- Long side wall of a control cabinet, on the side where the electrics are serviced. 200 a year.
- Datum: lower corner at the operator's end, on the deck. The wall is 737 long and 1,020 high. The cabinet's front slopes from 750 high at the corner to full height 288 further in.
- The deck has M6 threads 123, 369 and 615 from the corner, 14 outside the wall's outer face.
- A wired mounting plate, 560 x 600, centred 368 along and 395 up, must pass through this wall.
- A door closes the opening. Its three hinges take M5 screws in pairs 36 apart, 718 along, at heights 170, 390 and 610.
- Below the door: a mains inlet with a 22 mm barrel and three signal sockets with 16 mm barrels.
- Indoors, dusty. People reach through the opening.

The mounting plate decides the opening: 610 x 640, which leaves 15 to 30 mm round it. That leaves a frame 58 wide at the operator's end and 69 at the other, where the hinges go.

At 200 a year I laser cut it from 2 mm DC01 and make one bend. The foot turns outward by 23 mm, so its three 6.6 holes lie over the deck's threads and the screws are driven from outside. The third lies under the mains inlet, which stands out 18, so it goes in before the inlet. Two millimetres is too thin for an M5 thread, so the six hinge holes are 6.4 for clinch nuts.

The inlet (22.5) and sockets (16.2) sit in a row 34 above the deck, under the door's edge. The top corner follows the slope, and the foot is notched 22 at the operator's end. Hands meet the outer edges and the opening, so both are broken 0.4 on the wall's outer face. An arm drawn back out scrapes over the opening's inner edge, which the laser leaves sharp, so that edge is broken 0.4 as well.

CAD program (CadQuery, mm):

```python
"""Far side. The brief's corner lies at x = -848, y = 160, z = 150; x runs along the wall, y out of the cabinet and z up."""

import cadquery as cq

CLEAR = {3: 3.4, 4: 4.5, 5: 5.5, 6: 6.6, 8: 9, 10: 11, 12: 13.5, 14: 15.5}  # ISO 273 medium
EDGE_BREAK = 0.4  # on cut edges that a hand meets
CLINCH_HOLE = 6.4  # for an M5 clinch nut
DECK_Z = 150
SHEET, BEND_R, SEAM_GAP = 2, 2, 1
CAB_X0 = -848
SEAM_1 = -110
CAB_W = 320
CAB_TOP = 1170
KNEE_Z = 900
SLOPE_X = -560
SKIRT, SKIRT_SCREW_IN, SKIRT_NOTCH = 23, 9, 22
PANEL_HOLE = 22.5
INLET_AT, SIGNAL_X, SIGNAL_HOLE = (-240, 184), (-320, -360, -400), 16.2  # mains, conveyor and an area scanner for each pallet, on the far side
DOORWAY = (610, 640)
DOOR_AT = (-485, 540)
DOOR_LAP = 16
HINGE_Z = (320, 540, 760)
HINGE = (34, 60, 7)
HALF = CAB_W / 2


def skirt_xs(x0, x1, count):
    return [x0 + (x1 - x0) * (k + 0.5) / count for k in range(count)]


SKIRT_Y = HALF + SKIRT - SKIRT_SCREW_IN
CABINET_SCREWS = skirt_xs(CAB_X0, SEAM_1, 3)
SIDE_X1 = SEAM_1 - SEAM_GAP
MID_X = (CAB_X0 + SIDE_X1) / 2


def punch(plane, origin, places, width):
    """A round hole through the sheet at each place."""
    return cq.Workplane(plane, origin=origin).pushPoints(places).circle(width / 2).extrude(1.5 * SHEET, both=True)


def far_punch(places, width):
    return punch("XZ", (0, HALF, 0), places, width)


CONSOLE_FOLD = [(SIDE_X1, CAB_TOP), (SLOPE_X, CAB_TOP), (CAB_X0, KNEE_Z), (CAB_X0, DECK_Z)]  # x, z
HINGE_X = DOOR_AT[0] + DOORWAY[0] / 2 + DOOR_LAP + 8
HINGE_SCREWS = [(HINGE_X + HINGE[0] - 8, z + k * 18) for z in HINGE_Z for k in (-1, 1)]

# the folded sheet: the side and its skirt
folded = (
    cq.Workplane("YZ", origin=(CAB_X0, 0, 0))
    .polyline([
        (HALF - SHEET, CAB_TOP),
        (HALF - SHEET, DECK_Z),
        (HALF + SKIRT, DECK_Z),
        (HALF + SKIRT, DECK_Z + SHEET),
        (HALF, DECK_Z + SHEET),
        (HALF, CAB_TOP),
    ])
    .close()
    .extrude(SIDE_X1 - CAB_X0)
    .edges(cq.selectors.NearestToPointSelector((MID_X, HALF, DECK_Z + SHEET)))
    .fillet(BEND_R)
    .edges(cq.selectors.NearestToPointSelector((MID_X, HALF - SHEET, DECK_Z)))
    .fillet(BEND_R + SHEET)
)

# the console's outline, notched at the end of the skirt
outline = (
    cq.Workplane("XZ")
    .polyline(CONSOLE_FOLD + [(SIDE_X1, DECK_Z)])
    .close()
    .extrude(CAB_W, both=True)
    .edges("|Y")
    .filter(lambda e: e.Center().x < SEAM_1 - 2 * SEAM_GAP and e.Center().z > DECK_Z + 1)
    .fillet(BEND_R + SHEET)
    .cut(
        cq.Workplane("XY", origin=(CAB_X0, 0, DECK_Z))
        .box(2 * SKIRT_NOTCH, 3 * CAB_W, 2 * (BEND_R + SHEET + 1))
    )
)

# the cut edges round the outer face, the bend and the top of the skirt, without the two bend lines
outer_edges = cq.selectors.BoxSelector(
    (CAB_X0 - 1, HALF - 0.5, DECK_Z + SHEET - 0.5),
    (SEAM_1, HALF + SKIRT + 1, CAB_TOP + 1),
    boundingbox=True,
)
bend_lines = cq.selectors.BoxSelector(
    (MID_X - 50, HALF - 0.5, DECK_Z + SHEET - 0.5),
    (MID_X + 50, HALF + BEND_R + 0.5, DECK_Z + SHEET + BEND_R + 0.5),
)
side = (
    folded.intersect(outline)
    .edges(outer_edges - bend_lines)
    .chamfer(EDGE_BREAK)
    .cut(punch("XY", (0, 0, DECK_Z), [(x, SKIRT_Y) for x in CABINET_SCREWS], CLEAR[6]))
)

doorway = (
    cq.Workplane("XZ", origin=(DOOR_AT[0], 0, DOOR_AT[1]))
    .rect(*DOORWAY)
    .extrude(CAB_W, both=True)
    .edges("|Y")
    .fillet(8)
)
doorway_edges = cq.selectors.BoxSelector(
    (DOOR_AT[0] - DOORWAY[0] / 2 - 1, HALF - SHEET - 1, DOOR_AT[1] - DOORWAY[1] / 2 - 1),
    (DOOR_AT[0] + DOORWAY[0] / 2 + 1, HALF + 1, DOOR_AT[1] + DOORWAY[1] / 2 + 1),
    boundingbox=True,
)

result = (
    side.cut(doorway)
    .edges(doorway_edges)
    .edges("not |Y")
    .chamfer(EDGE_BREAK)  # on both faces, for arms go in and out
    .cut(far_punch(HINGE_SCREWS, CLINCH_HOLE))
    .cut(far_punch([INLET_AT], PANEL_HOLE))
    .cut(far_punch([(x, INLET_AT[1]) for x in SIGNAL_X], SIGNAL_HOLE))
)
```
